Each end of an actuator's screw needs a stop for the bronze nut, which arrives at 15 mm/s several times a day and presses with up to 3,400 N until a clutch slips. The stop sits on a 12 mm journal against the end of the 18 mm thread and is clamped from its other side by a face at least 17.5 mm across, with up to 5 mm of room along the screw. The nut's end face reaches from 15 to at least 25.6 mm diameter, with thread gaps out to 18.5 mm; at the front a rod with a 25 mm bore slides over the stop. Everything runs in grease, and with two in each product 6,000 are needed a year.

The same ring serves both ends, so the tighter one sets its diameter: 23 mm leaves 1 mm a side in the rod's bore. It also reaches well outside the nut's thread gaps. Even if only the face from 18.5 to 22.2 mm touches, 3,400 N on 118 mm² is 29 MPa.

The nut presses outside the 17.5 mm face that backs the ring, so the ring must not shear there. At 4 mm thick the stress is 3,400 N / (π x 17.5 x 4 mm) = 15 MPa, which free-cutting steel carries without hardening.

The bore is 12.1 mm, an easy slide on the journal, with 0.5 mm chamfers that clear the corner at the thread's end. Both faces are alike, so it can't go on the wrong way round. It is turned from bar and tumbled, and the grease keeps rust off.

The model, in build123d:

```python
"""Stop ring."""

import math
from build123d import *

STOP_D, STOP_BORE, STOP_T = 23, 12.1, 4
STOP = [(STOP_BORE, 0, 0.5), (STOP_D, 0, 0.4), (STOP_D, STOP_T, 0.4), (STOP_BORE, STOP_T, 0.5)]


def chamfered(profile):
    """The corners (diameter, z) of a closed profile, with its chamfers worked in."""
    corners = []
    for before, (d, z, *edge), after in zip(profile[-1:] + profile[:-1], profile, profile[1:] + profile[:1]):
        if not edge or not edge[0]:
            corners.append((d, z))
            continue
        for d_next, z_next, *_ in (before, after):
            share = edge[0] / math.hypot((d_next - d) / 2, z_next - z)
            corners.append((d + (d_next - d) * share, z + (z_next - z) * share))
    return corners


def section(profile, plane=Plane.XZ):
    """The half section of a round piece."""
    with BuildSketch(plane) as half:
        Polygon(*[(d / 2, z) for d, z in chamfered(profile)], align=None)
        for d, z, _, radius in (corner for corner in profile if len(corner) == 4):
            fillet(half.vertices().sort_by_distance((d / 2, z, 0))[0], radius)
    return half.sketch


profile = STOP

with BuildPart() as piece:
    revolve(section(profile), Axis.Z)

result = piece.part
```
